This piece carries one adjustable work station on a sliding table; we need 400 a year. Datum: on its underside, midway across and 53 mm behind its front end; y rearward, z up.

A carriage supports it only from y −47 to −10, with M4 threads at x ±6.5, y −33. Up to y −22 it lies in a groove, 24 wide and 1 deep. On top, at z 7, it takes a 9 mm guide rail, 55 long, centred on the datum, with M3 threads in its underside at y −20, 0 and 20. The guide's block is 20 wide.

A hollow fixture plate rides on that block, ±6.5 mm in y. Its cavity is 48 wide and 80 long, with its ceiling at z 17. An opening in its front wall, 25 wide and up to z 7.5, lets this piece out to the front. Two 5 mm springs at x ±15, z 12 push the plate forward, with 28 N at most. M3 limit screws in its left wall, at y ±25, z 11, need something to stop against. An M3 lock screw between them, at y 0, needs a face to press on. A micrometer bracket bolts to the front end, y −53, with two M3 screws at x ±6, z 3.5. Payload: 0.5 kg.

A 7 mm plate of 6061-T6 does the job, milled so that groove fit and rail seat come from one piece. It is 23.96 wide in the 24 mm groove, which squares it on the carriage. Two counterbored M4 screws hold it. It reaches 43 mm past the carriage's rear edge, but carries only the plate and 0.5 kg there.

The rail is screwed from below, with the heads sunk 3.5 mm so that the underside stays flat on the carriage. Its seat is a plain face, and the 3.4 mm screw holes let it skew by 0.4 mm over the 40 mm between the end screws. So it is set parallel to this part's long sides with a dial indicator before the screws are tightened.

A lug stands on each side, from x 11 to 23 and up to z 16. That leaves 1 mm to the guide block, to the cavity's wall and to its ceiling. The lugs' front faces hold the springs in pockets 3 mm deep. Their ends at y ±17 are the stops: an M3 screw at y 25 meets the left one after 25 − 1.5 − 17 = 6.5 mm. The left lug's outer face takes the lock screw. Inside corners in the outline have a 3.5 mm radius for the cutter. The front end has two M3 threads, 6 deep, for the bracket.

CAD program (OpenSCAD, mm):

```openscad
// Stage base.

$fn = 96;
eps = 0.01;

// M3 and M4 screws
PITCH_3 = 0.5;
CLEAR_3 = 3.4;
CLEAR_4 = 4.5;
SEAT_3 = 6;
SEAT_4 = 7.5;
SEAT_DEPTH_3 = 3.5;

RAIL_PITCH = 20;
STAGE_HALF = 12;
STAGE_T = 7;
STAGE_FRONT = -53;
STAGE_REAR = 33;
STAGE_SCREW_X = 6.5;
STAGE_SCREW_Y = -33;
STAGE_SEAT = 4;
STAGE_RAIL_HOLES = [for (k = [-1, 0, 1]) RAIL_PITCH * k];
LUG_X = [11, 23];
LUG_Y = 17;
LUG_H = 16;
LUG_FILLET = 3.5;
RETURN_X = 15;
RETURN_Z = 12;
RETURN_SEAT = 3;
RETURN_D = 5;
BRACKET_SCREW_X = 6;

half = STAGE_HALF - 0.02;

// Holes open at z = 0 and go down.
module drill(d, depth) {
    translate([0, 0, -depth])
        cylinder(d = d, h = depth + eps);
}

// A blind thread with its tapping hole three pitches deeper.
module tap(m, pitch, depth) {
    drill(m, depth);
    drill(m - pitch, depth + 3 * pitch);
}

module counterbore(clear, seat_d, depth, seat) {
    drill(clear, depth + eps);
    drill(seat_d, seat);
}

module plate_outline() {
    offset(r = -LUG_FILLET) offset(delta = LUG_FILLET)
        union() {
            translate([-half, STAGE_FRONT])
                square([2 * half, STAGE_REAR - STAGE_FRONT]);
            translate([-LUG_X[1], -LUG_Y])
                square([2 * LUG_X[1], 2 * LUG_Y]);
        }
}

difference() {
    union() {
        linear_extrude(STAGE_T)
            plate_outline();
        for (side = [0, 1])
            mirror([side, 0, 0])
                translate([LUG_X[0], -LUG_Y, 0])
                    cube([LUG_X[1] - LUG_X[0], 2 * LUG_Y, LUG_H]);
    }

    // Stage screws, from above
    for (x = [-STAGE_SCREW_X, STAGE_SCREW_X])
        translate([x, STAGE_SCREW_Y, STAGE_T])
            counterbore(CLEAR_4, SEAT_4, STAGE_T, STAGE_SEAT);

    // Rail screws, from below
    for (y = STAGE_RAIL_HOLES)
        translate([0, y, 0])
            rotate([180, 0, 0])
                counterbore(CLEAR_3, SEAT_3, STAGE_T, SEAT_DEPTH_3);

    // Return spring seats in the lugs
    for (x = [-RETURN_X, RETURN_X])
        translate([x, -LUG_Y, RETURN_Z])
            rotate([90, 0, 0])
                drill(RETURN_D + 0.5, RETURN_SEAT);

    // Bracket threads in the front edge
    for (x = [-BRACKET_SCREW_X, BRACKET_SCREW_X])
        translate([x, STAGE_FRONT, STAGE_T / 2])
            rotate([90, 0, 0])
                tap(3, PITCH_3, 6);
}
```
